Close to each force plate of a test rig, a small circuit board needs a housing on a 45 mm wide aluminium post with a 10 mm slot up its middle. The board measures 42 x 46 x 1.6 mm with four holes at 34 x 38 mm, and two cables enter from below through M12 glands whose inside nuts are 15 mm across flats. A flat lid with four screws at 43 x 63 mm closes the front, nothing heavier than the cables pulls on it, the room is dry, and four are needed a year.

Four a year rule out a mould, and the board wants posts and screw bosses in the right places. Printing in PA12 powder gives all of them in one piece, without tools.

The box is 50 x 70 x 32 mm with 2.5 mm walls. Inside it is 45 mm wide, which leaves 1.5 mm on each side of the board.

Two M5 screws through the 4 mm floor hold it to the slot. Their heads reach 9 mm up, so the board's posts are 11 mm high and the board clears them by 2 mm.

The gland holes are 12.4 mm wide, 20 mm apart, and 21 mm above the back. At that spacing the corners of the two nuts stay apart. Towards the sides a nut's corner needs 8.7 mm and the corner boss leaves 8.4 mm, so each nut goes in with a flat towards its boss and is held there while the gland is turned from outside. The board is shifted 2 mm away from them to make room for the wires.

Posts and corner bosses have 2.3 mm pilot holes for tapping screws, which hold in nylon without inserts.

CAD program (build123d, mm):

```python
"""Amplifier box, lying on its back: z = 0 is the face on the post, and -y, the glands' side, points down the post."""

from build123d import *

Y = Vector(0, 1, 0)
UP, DOWN = (Align.CENTER, Align.CENTER, Align.MIN), (Align.CENTER, Align.CENTER, Align.MAX)
CUT = Mode.SUBTRACT
CLEAR = {4: 4.5, 5: 5.5, 6: 6.6, 8: 9, 10: 11, 12: 13.5}


def grid(first, second):
    return [(a, b) for a in first for b in second]


def both(size):
    return (-size, size)


AMP = (50, 70, 32)
AMP_WALL = 2.5
AMP_FLOOR = 4
AMP_CORNERS, AMP_SCREWS, AMP_GLANDS = grid(both(21.5), both(31.5)), [(0, y) for y in both(12)], [(x, 21) for x in both(10)]
BOARD_Y = 2
BOARD_Z = 11
BOARD_HOLES = grid(both(17), both(19))


def at_z(z, points):
    return [(x, y, z) for x, y in points]


def at_y(y, points):
    return [(x, y, z) for x, z in points]


def block(x, y, z, mode=Mode.ADD):
    """A box between the limits given for each axis."""
    with Locations((sum(x) / 2, sum(y) / 2, sum(z) / 2)):
        Box(abs(x[1] - x[0]), abs(y[1] - y[0]), abs(z[1] - z[0]), mode=mode)


def rod(d, start, way, length, mode=Mode.ADD):
    with Locations(Plane(start, z_dir=way)):
        Cylinder(d / 2, length, align=UP, mode=mode)


BOARD_POSTS = [(x, y + BOARD_Y) for x, y in BOARD_HOLES]

w, l, h = AMP
with BuildPart() as box:
    with BuildSketch():
        RectangleRounded(w, l, 4)
    extrude(amount=h)
    block(both(w / 2 - AMP_WALL), both(l / 2 - AMP_WALL), (AMP_FLOOR, h), CUT)
    for points, top in ((AMP_CORNERS, h), (BOARD_POSTS, BOARD_Z)):
        with Locations(*points):
            Cylinder(3.1, top, align=UP)
        with Locations(*at_z(top, points)):
            Cylinder(1.15, 9, align=DOWN, mode=CUT)  # pilots for tapping screws
    with Locations(*AMP_SCREWS):
        Cylinder(CLEAR[5] / 2, AMP_FLOOR, align=UP, mode=CUT)
    for point in at_y(-l / 2, AMP_GLANDS):
        rod(12.4, point, Y, AMP_WALL, CUT)

result = box.part
```
